Each finger of a robot hand hinges on a small block fixed to the palm, and 800 are needed a year. Take the hinge axis as origin, x toward the fingertip and z toward the back of the hand. The finger's cheeks stand 11.2 mm apart and carry a 2 mm steel pin; it bends 90° toward the palm and must stop when straight, where its rear face lies at x = -2.4 above z = 4. The palm's seat is a flat at z = 3.3 from x = -14.6 to -4, with holes for 2 mm tapping screws at x = -12.3, y = ±4.8 and a rib 3 mm wide and 1.2 mm high that ends at x = -5.6. At the seat's front edge the palm has an upright face at x = -4, from the seat up to about z = 7, which can back a stop. A clamp with an 8.3 mm wide slot presses from below at z = -0.3. A 4.8 mm spring runs above the hinge, from the finger back to the palm. The fingertip, 80 mm out, may be pushed with 12 N from any side.

A sideways push is the hard case: 12 N × 80 mm = 960 N mm tries to tilt the pin in its eye. I make the eye 10.6 mm long, all that the cheeks allow with 0.3 mm of play each side. The nominal edge pressure is then 6 × 960 / (2 × 10.6²) = 26 MPa, against about 48 MPa for PA12.

Sintered nylon is tough in every direction, and the block is built on its side so that the layers run round the eye. The bore is reamed to 2.07 mm for a close running fit.

Behind the eye a 14 mm wide flange, 3.6 mm thick, lies between seat and clamp. A 3.1 mm keyway slides over the rib and sets the finger's direction; its flared rear end leads it on. Two lugs, backed by the palm's upright face, rise at x = -2.4 to stop the straight finger, with a 5.2 mm groove between them for the spring.

The part in CadQuery (millimetres):

```python
"""Knuckle block."""

import cadquery as cq

PIN_SLIP = 2.07
LEAD_IN = 0.3  # the pin enters by a chamfer
SIDE_PLAY = 0.3  # beside each hinge cheek
CLEAR = 2.3
SPRING_OUTER = 4.8
KNUCKLE_GROOVE = SPRING_OUTER + 0.4
SEAT_Z, SEAT_FRONT, BLOCK_W, BLOCK_REAR, BLOCK_R, BLOCK_FOOT = 3.3, -4, 8, -10.2, 3.5, -0.3
EYE_W = 10.6  # the block's eye, as long as the link's cheeks allow: it takes a sideways push on the finger
KEY_W, KEY_H, KEY_FRONT, KEY_PLAY = 3, 1.2, -5.6, 0.1  # a rib of the seat locates and clocks the block
SADDLE_HALF = 7
SADDLE_REAR = -14.6
SADDLE_SCREWS = [(-12.3, -4.8), (-12.3, 4.8)]
OPEN_STOP = -2.4
SPRING_FLOOR = [(-16.4, 12.4), (6, -1.8)]  # under the coils at full bend


def across(points, width):
    """A side profile (x, z), extruded evenly to both sides."""
    return cq.Workplane("XZ").polyline(points).close().extrude(width / 2, both=True)


def upright(points, z0, z1):
    """A plan (x, y), extruded from z0 to z1."""
    return cq.Workplane("XY").workplane(offset=z0).polyline(points).close().extrude(z1 - z0)


def corners(u, v):
    return [(u[0], v[0]), (u[1], v[0]), (u[1], v[1]), (u[0], v[1])]


eye = (
    across([(SEAT_FRONT + SIDE_PLAY, -BLOCK_R), (BLOCK_R, -BLOCK_R), (BLOCK_R, BLOCK_R), (OPEN_STOP, BLOCK_R), (OPEN_STOP, 6.2), (SEAT_FRONT, 7.2), (SEAT_FRONT, BLOCK_FOOT),
            (SEAT_FRONT + SIDE_PLAY, BLOCK_FOOT)], EYE_W)
    .edges("|Y and >X").fillet(3.4)
    .edges("|Y and >Z").fillet(0.5)
)
saddle = upright(corners((SADDLE_REAR, SEAT_FRONT), (-SADDLE_HALF, SADDLE_HALF)), BLOCK_FOOT, SEAT_Z).edges("|Z").fillet(0.6)

key_floor = SEAT_Z - KEY_H - 0.2
block = (
    eye
    .union(across(corners((BLOCK_REAR, OPEN_STOP), (-BLOCK_R, SEAT_Z)), BLOCK_W))
    .union(saddle)
    .cut(across([*SPRING_FLOOR, (6, 12)], KNUCKLE_GROOVE))
    .cut(across(corners((SEAT_FRONT, OPEN_STOP), (SEAT_Z, 8)), KNUCKLE_GROOVE))
    .cut(across(corners((SADDLE_REAR - 1, KEY_FRONT + SIDE_PLAY), (key_floor, 5)), KEY_W + KEY_PLAY))
    .cut(upright([(SADDLE_REAR, -KEY_W / 2 - 0.5), (SADDLE_REAR + KEY_W, 0), (SADDLE_REAR, KEY_W / 2 + 0.5)], key_floor, 5))  # leads the block onto its rib
)

# Lead-in on both flanks of the eye
for side in (-1, 1):
    block = block.cut(upright([(BLOCK_R - 1.5, side * (EYE_W / 2 + 0.25)), (BLOCK_R + 0.5, side * (EYE_W / 2 - 0.75)), (BLOCK_R + 0.5, side * (EYE_W / 2 + 0.25))], -14, 8))

block = (
    block
    .copyWorkplane(cq.Workplane("XY", origin=(0, 0, SEAT_Z)))
    .pushPoints(SADDLE_SCREWS)
    .hole(CLEAR)
    .copyWorkplane(cq.Workplane("XZ", origin=(0, -EYE_W / 2, 0)))
    .pushPoints([(0, 0)])
    .cskHole(PIN_SLIP, PIN_SLIP + 2 * LEAD_IN, 90)
)

result = block
```
